In a linear motor, nine coils stand side by side on the teeth of a steel core. This piece insulates one long side of a coil from whatever is next to it.
- Coil on its former: 57.2 long, 17.0 wide, 27.3 high, with flat flanges at top and bottom; the flanges' long edges are rounded to 0.18. At one end a terminal block 9.6 wide stands on the top flange, midway across, over the last 4.3 of its length.
- Neighbours: the next coil, with a piece of its own, 0.78 away; or, at the row's ends, bare steel 0.5 away.
- The steel core is 47 long, centred on the coil. The coil's top is pushed against it.
- 320 V supply, tested at 1,500 V; copper at 110 °C. Resin is cast round everything later and must get in between the coils.
- It has to stay on while the coil is pushed into place.
- 36,000 a year.

Two of these share a 0.78 gap that resin must still enter, so the piece has to be thin. Aramid card of 0.18 leaves 0.42 open between coils and 0.32 at the end steel. At 1,500 V it sees 8 kV/mm, less than half of what such card withstands, and 110 °C doesn't harm it. A moulded nylon wall would need several times the thickness.

It is die-cut flat, then folded hot into a channel. The web covers the coil's full height, and a cuff at each edge laps 3 mm over the flange. The cuffs keep the liner from being pushed up or down the coil while this slides in, put card between the flange and the yoke, and lengthen the path round the edge. They don't stop it slipping off sideways or lengthways, so the web is also glued to the tape round the coil. The folds follow the flanges' 0.18 radius, so the card lies close.

At 53 long it reaches 3 mm past the steel at both ends. At one of them the upper cuff runs beside the terminal block, 0.7 clear of it.

CAD program (FreeCAD, mm):

```python
"""Slot liner. It covers a coil's long side, and its cuffs lap both flanges."""

import FreeCAD as App
import Part
from FreeCAD import Vector

BOBBIN_H = 27.3
TUBE_W = 10.4
LAYERS = 4
WIRE_D = 0.8
WIRE_BUILD, WRAP_T = LAYERS * WIRE_D, 0.1  # layer on layer, without nesting; tape holds the last one
COIL_BUILD = WIRE_BUILD + WRAP_T
COIL_W = TUBE_W + 2 * COIL_BUILD
LINER_T, LINER_CUFF, LINER_L = 0.18, 3, 53  # lined coils stand 0.4 apart, which lets their long sides bow


def rounded_block(margin, radius):
    """The coil's long side, grown by margin, with its two long outer edges rounded."""
    block = Part.makeBox(
        LINER_L,
        LINER_CUFF + margin,
        BOBBIN_H + 2 * margin,
        Vector(-LINER_L / 2, COIL_W / 2 - LINER_CUFF, -margin),
    )
    edges = [e for e in block.Edges
             if abs(e.Length - LINER_L) < 0.01 and e.CenterOfMass.y > COIL_W / 2 - 0.01]
    return block.makeFillet(radius, edges)


liner = rounded_block(LINER_T, 2 * LINER_T).cut(rounded_block(0, LINER_T))

result = liner
Part.show(result)
```
